A window cleaning robot shows its state through three lamps on its top face, and this dark panel frames them and hides the infrared receiver. The top face is a sphere of 750 mm radius; positions count from its crown, with y toward the panel's end. The panel lies flush in a recess that will be cut to suit it, up to 1.5 mm deep.

The lamps are 3 mm across, at y = 77.5 and x = 0 and ±11.2, and their domes end 0.3 mm above the face. The receiver looks out through a 7 mm opening at y = 92. The handle overhangs the face as far as y = 58, with an end of 41.5 mm radius, and sound holes begin at y = 107.4. The panel carries no load but meets sun, damp and wiping; 50,000 are needed a year.

Infrared light has to pass while the eye sees black, so the material is tinted polycarbonate. It needs no hole over the receiver, only a tint that lets infrared through.

A flat sheet would have to be forced onto the 750 mm sphere and would pull at its glue. The panel is therefore injection moulded to that curve, 1.1 mm thick, in a mould whose parting follows the crown.

It is 71 mm wide and runs from y = 51.5 to 105.5. The outer end is a half circle that stops 1.9 mm short of the sound holes. The inner edge bows away from the handle and reaches y = 59.5 in the middle, so the whole panel can be seen from above, 1.5 mm clear of the handle's end. Its two corners are rounded by 2 mm.

Three 3.2 mm holes let the lamp domes through with 0.1 mm of play all round.

The part in build123d (millimetres):

```python
"""Lamp panel. The origin lies 75.5 mm straight below the top face's crown; z points up, out of the face."""

from build123d import *

CROWN_Z = 75.5
CROWN_R = 750
PANEL_W, PANEL_Y0, PANEL_Y1, PANEL_BOW, PANEL_T = 71, 51.5, 105.5, 8, 1.1
LAMP_Y, LAMP_PITCH, LAMP_HOLE_D = 77.5, 11.2, 3.2
TOWER_Z = 48
TOP_Z = 120


def rod(at, d, z0, z1):
    """A plain cylinder from z0 to z1."""
    return Solid.make_cylinder(d / 2, abs(z1 - z0), Plane((*at, min(z0, z1))))


def crown(depth=0.0):
    return Solid.make_sphere(CROWN_R - depth, Plane((0, 0, CROWN_Z - CROWN_R), x_dir=(0, 0, -1), z_dir=(1, 0, 0)))


def panel_outline(grow=0.0):
    w, arch_y = PANEL_W / 2 + grow, PANEL_Y1 - PANEL_W / 2
    with BuildSketch(Plane.XY.offset(TOWER_Z)) as outline:
        with BuildLine():
            Line((w, PANEL_Y0 - grow), (w, arch_y))
            ThreePointArc((w, arch_y), (0, PANEL_Y1 + grow), (-w, arch_y))
            Line((-w, arch_y), (-w, PANEL_Y0 - grow))
            ThreePointArc((-w, PANEL_Y0 - grow), (0, PANEL_Y0 + PANEL_BOW - grow), (w, PANEL_Y0 - grow))
        make_face()
        fillet(outline.vertices().group_by(Axis.Y)[0], 2 + grow)
    return Solid.extrude(outline.sketch.face(), (0, 0, 40))


LAMPS = [(k * LAMP_PITCH, LAMP_Y) for k in (-1, 0, 1)]

with BuildPart() as panel:
    add(panel_outline())
    add(crown(), mode=Mode.INTERSECT)
    add(crown(PANEL_T), mode=Mode.SUBTRACT)
    add([rod(at, LAMP_HOLE_D, 60, TOP_Z) for at in LAMPS], mode=Mode.SUBTRACT)

result = panel.part
```
